A bench machine of about 300 kg stands on a welded base. Two long rails of 6061 aluminium, 88.9 mm high, lie parallel with 669.2 mm between their inner faces. This part joins them and carries the feet.

- Its ends meet the rails' inner faces squarely and are welded there.
- Top and underside are level with the rails; a deck plate lies on top.
- Two feet screw in from below, 290 mm either side of the middle. Their M8 studs reach up to 23 mm in.
- If the machine rocks on two feet, one foot carries 1,470 N.
- No wider than 60 mm, so that the feet stay within reach.
- Indoors, with occasional spills.
- 1,200 a year.

The part is a short beam with two threads in it, so it is sawn from rectangular 6061-T6 tube, which welds to the rails. The tube is 38.1 x 88.9 mm and cut to 669.2 mm, so it fills the gap and sits level with the rails above and below.

The wall is 9.525 mm, and bending does not ask for that. A foot stands only 44.6 mm from the weld, and 1,470 N there gives about 61 N m and 2 MPa. The thread decides: the M8 studs bear directly in the lower wall, which gives them about 1.2 diameters of engagement without inserts or welded nuts.

The holes go right through that wall, so the studs can end in the hollow. They also open a space that the end welds would otherwise close.

CAD program (FreeCAD, mm):

```python
"""Cross tube."""

import FreeCAD as App
import Part
from FreeCAD import Vector

PITCH = {3: 0.5, 4: 0.7, 5: 0.8, 6: 1, 8: 1.25}

BAR = 50.8
BASE_H = 88.9
BASE_Y = 360
FOOT_Y = 290
CROSS_W = 38.1
CROSS_WALL = 9.525
FOOT_STUDS = (8, 23)  # diameter, length

half = BASE_Y - BAR / 2
tube = Part.makeBox(CROSS_W, 2 * half, BASE_H, Vector(-CROSS_W / 2, -half, 0))
hollow = Part.makeBox(
    CROSS_W - 2 * CROSS_WALL,
    2 * half + 2,
    BASE_H - 2 * CROSS_WALL,
    Vector(-CROSS_W / 2 + CROSS_WALL, -half - 1, CROSS_WALL),
)
tube = tube.cut(hollow)

d, length = FOOT_STUDS
depth = length + 3.5 * PITCH[d]
for y in (-FOOT_Y, FOOT_Y):
    tube = tube.cut(Part.makeCylinder(d / 2, depth + 10, Vector(0, y, -10)))

result = tube
Part.show(result)
```
